Two upright channels form a microplate magazine, open at the front so that fingers can follow each plate down. This part ties them together at the foot. Measure up from the deck, out from the middle and forward from the channels' front faces.

- Channels: flat from 45 to 64.4 mm out; M3 threads at 57.5 mm out, 45 mm up, and 50.5 mm out, 11.5 mm up. They alone stand on the deck, and are set on a gauge.
- Corner guides: 35.5 mm high, reaching in to 55.2 mm, faces 2.3 mm forward; 0.3 mm play.
- Lift head: 17 mm wide, rises in the middle to 22.5 mm up, 0.5 mm forward.
- Lowest plate: underside 12 mm up, 14.35 mm high.
- Reversed magazine: this part must land on a 6 mm pin, 11 mm high, 40.5 mm out, 4 mm forward. The seat sensor sees 3 mm.

A one-sided hold under a 250 N pull puts up to 125 N across it. Ethanol wiping; 300 a year.

Four things shape this tie: the lift head, the user's fingers, the corner guides and the pin that catches a reversed magazine. It is 2 mm 5052-H32 aluminium, laser cut, bent, rolled and anodised.

A flat strip would be struck by the lift head, which comes 0.5 mm past the channels. The tie therefore bows 20 mm forward. Its top edge drops from 49 mm at the sides to 16 mm in the middle, so about 10 mm of the lowest plate's height stays in reach.

The foot runs unbroken 0.5 mm above the deck. Turned round, it lands on the pin, which holds that corner 10.5 mm up. Whether a tilted magazine still stays beyond the sensor's 3 mm is to be tested.

The flat ends, 43.5 to 63 mm out, fill the guides to 0.3 mm. The upper screws sit above the guides; the lower ones stand further in, where a 5.7 mm button head misses the guide by 1.8 mm. Two screws a side take 125/2 = 62 N each in direct shear. The pairs' middles are 108 mm apart, so the 125 N also turns each pair: shared evenly, 125 x 54 = 6750 N mm a side, or 6750/34.2 = 197 N on each screw, mostly sideways. Together the worst screw takes about 220 N. That is 44 MPa on an M3's 5.03 mm² and 37 MPa on the edge of its hole in the 2 mm sheet, which both bear easily.

The part in build123d (millimetres):

```python
"""Front tie."""

from math import cos, radians, sin
from build123d import *

MAG_H = 304
SHEET_X, LIFT_OFF = 63, 0.5
TIE_T, TIE_H, TIE_DIP, TIE_BOW, TIE_ANGLE = 2, 49, 16, 43.5, 47
CUT_X = 53
BOW_FLAT = 2.5
TIE_SCREWS = [(57.5, 45), (50.5, 11.5)]


def pair(x, *rest):
    return [(-x, *rest), (x, *rest)]


CLEAR = {2.5: 2.7, 3: 3.4, 4: 4.5, 5: 5.5}


def facing_back(y):
    """A plane at y whose coordinates are x and z; holes on it run toward +y."""
    return Plane.XZ.offset(-y)


def holes(plane, points, d, depth=None, sink=None):
    with Locations(plane), Locations(*points):
        CounterSinkHole(d / 2, sink / 2, depth, 90) if sink else Hole(d / 2, depth)


def bow_radius(t, x, angle):
    """The middle radius of a bow that leaves its flat ends at x, by bends of one thickness."""
    return (x - BOW_FLAT * cos(radians(angle))) / sin(radians(angle)) - 1.5 * t


def bowed(outline, t, x, angle):
    """A sheet with flat ends on y = 0, bowed toward +y, whose outline is seen from the front."""
    with BuildLine() as path:
        flat = Line((-SHEET_X - 1, t / 2), (-x, t / 2))
        bend = JernArc(flat @ 1, flat % 1, 1.5 * t, angle)
        rise = PolarLine(bend @ 1, BOW_FLAT, angle)
        mirror([flat, bend, rise], Plane.YZ)
        JernArc(rise @ 1, rise % 1, bow_radius(t, x, angle), -2 * angle)
    seen = extrude(Plane.XZ * outline, 50, both=True, mode=Mode.PRIVATE)
    with BuildPart() as sheet:
        for edge in path.edges():
            thicken((Face.extrude(edge, (0, 0, MAG_H)) & seen).faces(), t / 2, both=True)
    return sheet.part


def dished(height, dip):
    """The outline of a sheet whose top edge dips in an arc."""
    with BuildSketch() as outline:
        with BuildLine():
            arc = ThreePointArc((-CUT_X, height), (0, dip), (CUT_X, height))
            Polyline(arc @ 1, (SHEET_X, height), (SHEET_X, LIFT_OFF), (-SHEET_X, LIFT_OFF), (-SHEET_X, height), arc @ 0)
        make_face()
        fillet([v for v in outline.vertices() if abs(v.X) > CUT_X + 1], 1.5)
    return outline.sketch


with BuildPart() as tie:
    add(bowed(dished(TIE_H, TIE_DIP), TIE_T, TIE_BOW, TIE_ANGLE))
    holes(facing_back(0), [p for screw in TIE_SCREWS for p in pair(*screw)], CLEAR[3], TIE_T)

result = tie.part
```
